Inside a 12 V supply, two transformers feed 104 A each into a common conductor, which takes the sum to a row of switches. Please design that conductor; we build 60,000 units a year.

It stands on a circuit board 1.6 mm thick. Measured along the board from the first transformer's centre tap, the second tap is at 48 mm, and the switches take their current between 120 and 167 mm. Nothing may go past 167 mm.

Each tap is a copper plate, 8 mm wide and 18 mm high from the board, that is soldered flat against the conductor's side. Other winding ends, 2 mm high, lie on the board across its path, from 6.5 to 19.5 mm on both sides of each tap. They are at a different potential. Plated holes of 4.5 mm are at 0, 48 and 116 mm. The cover is 33 mm above the board; the air around is warm, and the load is continuous.

The full 208 A flows only after the second tap, but one section throughout keeps the part a plain blank. It is tinned copper, 3 mm thick and 18 mm high: 54 mm², or 3.9 A/mm².

Standing on edge, it takes only 3 mm of the board's width and offers its side to the taps. Its lower edge is 4 mm above the board, which leaves 2 mm over the winding ends that it crosses.

It comes down to the board on three feet. Two are 8 mm long, as wide as the taps, and stay 2.5 mm clear of the winding ends. The third is 55 mm long and runs beside all the switches, so the board's thin copper only has to carry current across the short gap to them. A 3 mm leg under each foot locates the bar for soldering.

The model, in CadQuery:

```python
"""Plus bar. x runs along the board, with the first tap at 386; y is the height above the board."""

import cadquery as cq

BOARD_T = 1.6
STAGE_Y = (386, 434)
BUS_T = 3
BUS_Y = 506
BUS_ROOT = 553
BUS_LEG = 3
PLUS_H, PLUS_LIFT, TAP_W = 18, 4, 8
PLUS_FEET = [*[(y - TAP_W / 2, y + TAP_W / 2) for y in STAGE_Y], (BUS_Y - TAP_W, BUS_ROOT)]
LEAD_L = BOARD_T + 1.2

bar = (
    cq.Workplane("XY", origin=(PLUS_FEET[0][0], PLUS_LIFT, 0))
    .box(BUS_ROOT - PLUS_FEET[0][0], PLUS_H, BUS_T, centered=(False, False, True))
)

for start, end in PLUS_FEET:
    foot = (
        cq.Workplane("XY", origin=(start, 0, 0))
        .box(end - start, PLUS_LIFT, BUS_T, centered=(False, False, True))
    )
    bar = bar.union(foot)

legs = (
    cq.Workplane("XY")
    .pushPoints([(y + TAP_W / 2, -LEAD_L / 2) for y, _ in PLUS_FEET])
    .rect(BUS_LEG, LEAD_L)
    .extrude(BUS_T / 2, both=True)
)

result = bar.union(legs)
```
